Seal between the dust bin of a robot vacuum and its hinged lid.
- Coordinates in mm from the robot's centre, y to the rear. The lid's edge runs through (±74, 78), (±99.9, 105.8) and (±76, 125), less 0.3 mm at the front and the flared sides.
- The bin's sealing land is the top of a wall. At the front and the flared sides it is 2.2 mm wide and lies just inside the line through these points. Along the rear, from (±99.9, 105.8) by way of (±76, 125), it reaches only 1.0 mm inside the line and 0.2 mm outside, as the water tank's cover takes the rest of the wall.
- Lid shut: 2 mm between land and lid.
- In use the air under the lid is 2.7 kPa below the room's. That side is already filtered.
- The gasket stays on the lid, which opens 100 degrees. A light snap catch holds it shut.
- Fine dust, damp hands, weekly opening.
- 100,000 a year.

A leak here lets in room air and robs the roller of suction. The suction itself pulls the lid down with 0.0027 MPa x 8,200 mm² = 22 N, so the seal only has to be soft enough for a light catch to close it. That calls for foam, cut from sheet in one closed ring so that there is no joint to leak.

The sheet is 3 mm thick. Shut to 2 mm, it gives up a third of its thickness, which takes up warp in lid and land.

The ring lies 0.1 mm inside the lid's edge, so no foam shows or catches. It is 4.1 to 4.4 mm wide. Only the outer 1.8 mm presses on the land at the front and the flared sides, and only 0.9 mm along the rear. The rest lies inward, where it gives the adhesive area on the lid and keeps the land covered where the lid sits slightly outward. It doesn't help where the foam sits inward: a ring stuck on 0.5 mm too far forward has only 0.4 mm left on the rear land, so it must be placed from the lid's rear edge.

The model, in FreeCAD:

```python
"""Lid gasket."""

import math
import FreeCAD as App
import Part
from FreeCAD import Vector

BIN_FRONT = 78
BIN_HALF = 74
BIN_SIDE = (115, 122)
CHAMBER_FLARE, CHAMBER_BACK = 38, (76, 125)


def polar(r, angle, centre=(0, 0)):
    return centre[0] + r * math.cos(math.radians(angle)), centre[1] + r * math.sin(math.radians(angle))


def mirrored(*half):
    """The corners of a symmetric outline, from those on one side."""
    return [*half, *[(-p[0], *p[1:]) for p in reversed(half) if p[0]]]


def outline(*corners):
    """A face through corners (x, y)."""
    points = [Vector(x, y, 0) for x, y in corners]
    return Part.Face(Part.makePolygon(points + points[:1]))


def grown(face, by):
    return face.makeOffset2D(by, join=2).Faces[0]


FLARE = math.degrees(math.atan2(BIN_SIDE[1] - BIN_FRONT, BIN_SIDE[0] - BIN_HALF))


def chamber(out):
    """The dust chamber's plan, grown from the middle of its rear partition and the outside of its other walls."""
    plan = outline(*mirrored((BIN_HALF, BIN_FRONT), polar(CHAMBER_FLARE, FLARE, (BIN_HALF, BIN_FRONT)), CHAMBER_BACK))
    return grown(plan, out) if out else plan


GASKET_T = 3  # a third of it is squeezed out

bin_plan = outline(*mirrored((BIN_HALF, BIN_FRONT), BIN_SIDE, (BIN_SIDE[0], 200)))
outer = grown(chamber(0).common(grown(bin_plan, -0.3)).Faces[0], -0.1)
gasket = outer.cut(chamber(-4.5)).Faces[0].extrude(Vector(0, 0, GASKET_T))

result = gasket
Part.show(result)
```
